Oil comes back into the robot's hydraulic tank warm and full of air. A divider should keep it from running straight to the pump's suction.

The tank is a welded box of 3 mm steel. Inside, its front and back walls are 227 mm apart, and it is 330 mm wide. The divider will stand across the 227 mm, near the middle of the width, and is welded in before the back wall closes the box.

On one side the return filter lets oil out 81 mm above the floor. On the other, the suction strainer lies with its centre 40 mm up and a radius of 32 mm. The only drain is on the return side, 18 mm above the floor. Flow is about 40 l/min, and the machine rocks as it drives. One per tank, 150 a year.

I use a plain weir: a flat plate, 227 mm wide and 208 mm high, laser-cut from the same 3 mm S355 as the tank, so that it welds to the walls without trouble.

Returning oil leaves the filter 81 mm up and has to rise another 127 mm before it spills over. That gives air time to come out, and the top edge stands well above the strainer, whose upper side is at 72 mm. The plate also breaks the oil's surge across the tank.

The drain is on the return side only, so a closed plate would trap oil round the strainer at every oil change. Both lower corners are therefore cut off by 15 mm. The two triangles, about 110 mm² each, let the sides level out slowly, and pass only part of the running flow.

There are no folds or holes.

The part in build123d (millimetres):

```python
"""Tank baffle."""

from functools import cache
from build123d import *

UP = (0, 0, 1)
T3 = 3.04
T6 = 6.35
T13 = 12.7
BELLY_Z = 150
TANK_X = (-543, -310)
TANK_Z = (BELLY_Z + T6 + T13, 482)
BAFFLE_TOP = 380


def contour(corners):
    """A face with straight sides through (x, y) or (x, y, corner radius)."""
    if sum(a[0] * b[1] - a[1] * b[0] for a, b in zip(corners, [*corners[1:], corners[0]])) < 0:
        corners = corners[::-1]
    with BuildSketch() as face:
        with BuildLine():
            Polyline(*[corner[:2] for corner in corners], close=True)
        make_face()
        for x, y, *radius in corners:
            if radius:
                fillet(face.vertices().sort_by_distance((x, y, 0))[0], radius[0])
    return face.sketch


def through(diameter, points):
    """Round holes in the sketch that is open."""
    with Locations(*points):
        Circle(diameter / 2, mode=Mode.SUBTRACT)


def plate(outline, thickness, *holes):
    """A flat piece; holes are (diameter, points)."""
    with BuildPart() as piece:
        with BuildSketch():
            add(outline)
            for diameter, points in holes:
                through(diameter, points)
        extrude(amount=thickness, dir=UP)
    return piece.part


@cache
def make_tank_baffle():
    """A weir between return and suction; its cut corners let both sides drain.

    Drawn flat in the robot's coordinates: X runs from the tank's front wall to its back wall, Y is up, and the tank's floor lies at Y = 172.09.
    """
    x0, x1, floor = TANK_X[0] + T3, TANK_X[1] - T3, TANK_Z[0] + T3
    return plate(contour([(x0 + 15, floor), (x1 - 15, floor), (x1, floor + 15), (x1, BAFFLE_TOP), (x0, BAFFLE_TOP), (x0, floor + 15)]), T3)


result = make_tank_baffle()
```
